The soft spout tube of a bench dispenser plugs into a PFA valve body. We need the part that closes the body's nose on the tube, tightened and undone with the fingers only.

All positions run along the tube's axis from the start of the body's thread.

- Body: M12 x 1 thread from 0 to 10 mm, then a cone from 10.5 mm down to 8.5 mm diameter, ending at 13.5 mm.
- Tube: 6.5 mm outside, leaving the nose at 13.5 mm and running straight on.
- A cover fitted afterwards leaves 13 mm of radius round the axis.

Liquid at up to 0.5 bar tries to push the tube out. Drips of acid or solvent can reach the part, and it goes through steam at 121 °C on the pump. Production is 8,000 a year.

The tube is pushed out with only 33 mm² × 0.05 N/mm² = 1.7 N, so finger tightening is enough if the nose is squeezed evenly. The nut therefore has an inner cone that matches the body's, 10.5 to 8.5 mm. As it screws on, the cone wedges the soft PFA nose in on the tube all round.

PP suits the steam and occasional drips, and the thread is moulded on an unscrewing core. The nut is 12.5 mm long, with 7 mm of thread. A 6.9 mm hole lets the 6.5 mm tube through without gripping it, so tightening does not twist the tube.

The thread needs a hub only 16 mm across. The outside is 25 mm, which gives 25/16 = 1.6 times the torque for the same finger force and still fits the 13 mm radius. Twelve shallow flutes, 0.6 mm deep, give grip.

Moulded solid, that diameter would sink and warp. A ring-shaped pocket from the open end leaves an outer wall, a roof and a wall round the thread of about 2 mm each, or 1.4 mm under the flutes. Round the cone the wall is still 3 to 4 mm thick, so the nut is gated at the closed end, near the cone, and held under pressure long enough to keep the cone from sinking.

CAD program (build123d, mm):

```python
"""Tube nut. Its origin lies in the open end, 3 mm past the start of the body's thread when fitted; z runs out along the tube.
NIPPLE_X, NUT_X and NUT_END count from a point 52 mm before the start of that thread."""

from math import radians, tan
from build123d import *

CUT = Mode.SUBTRACT
DRAFT = 0.6  # degrees
SLOPE = tan(radians(DRAFT))
PLAY = 0.4  # on the diameter, between mouldings
NIPPLE_D = 12
NIPPLE_X = 62
NOSE_L = 3.5
NOSE_D = 8.5
NUT_D, NUT_X, NUT_END, NUT_FLUTES, NUT_FLUTE_R, NUT_FLUTE_DEEP = 25, 55, 67.5, 12, 3, 0.6
TUBE_D = 6.5
UP = (Align.CENTER, Align.CENTER, Align.MIN)


def section(*points):
    """A half section to revolve about z, from corners (radius, height)."""
    with BuildSketch(Plane.XZ) as half:
        Polygon(*points, align=None)
    return half.sketch


def rod(d, start, end, plane=Plane.XY, d_end=None, mode=Mode.ADD):
    """A cylinder or cone along the plane's normal."""
    with Locations(plane.offset(start)):
        if d_end is None:
            return Cylinder(d / 2, end - start, align=UP, mode=mode)
        return Cone(d / 2, d_end / 2, end - start, align=UP, mode=mode)


h, nose, hub = NUT_END - NUT_X, NIPPLE_X - NUT_X, NIPPLE_D / 2 + 2
with BuildPart() as nut:
    rod(NUT_D, 0, h, d_end=NUT_D - 2 * h * SLOPE)
    fillet(nut.edges().sort_by(Axis.Z)[-1], 1)
    with PolarLocations(NUT_D / 2 + NUT_FLUTE_R - NUT_FLUTE_DEEP, NUT_FLUTES, 180 / NUT_FLUTES):
        Cone(NUT_FLUTE_R, NUT_FLUTE_R + h * SLOPE, h, align=UP, mode=CUT)
    revolve(section((hub, 0), (NUT_D / 2 - 2, 0), (NUT_D / 2 - 2.2, h - 2), (hub + 0.2, h - 2)), Axis.Z, mode=CUT)
    rod(NIPPLE_D, 0, nose + 0.5, mode=CUT)
    rod(NIPPLE_D - 1.5, nose, nose + NOSE_L, d_end=NOSE_D, mode=CUT)
    rod(NOSE_D, nose, nose + NOSE_L + 0.5, mode=CUT)
    rod(TUBE_D + PLAY, 0, h, mode=CUT)

result = nut.part
```
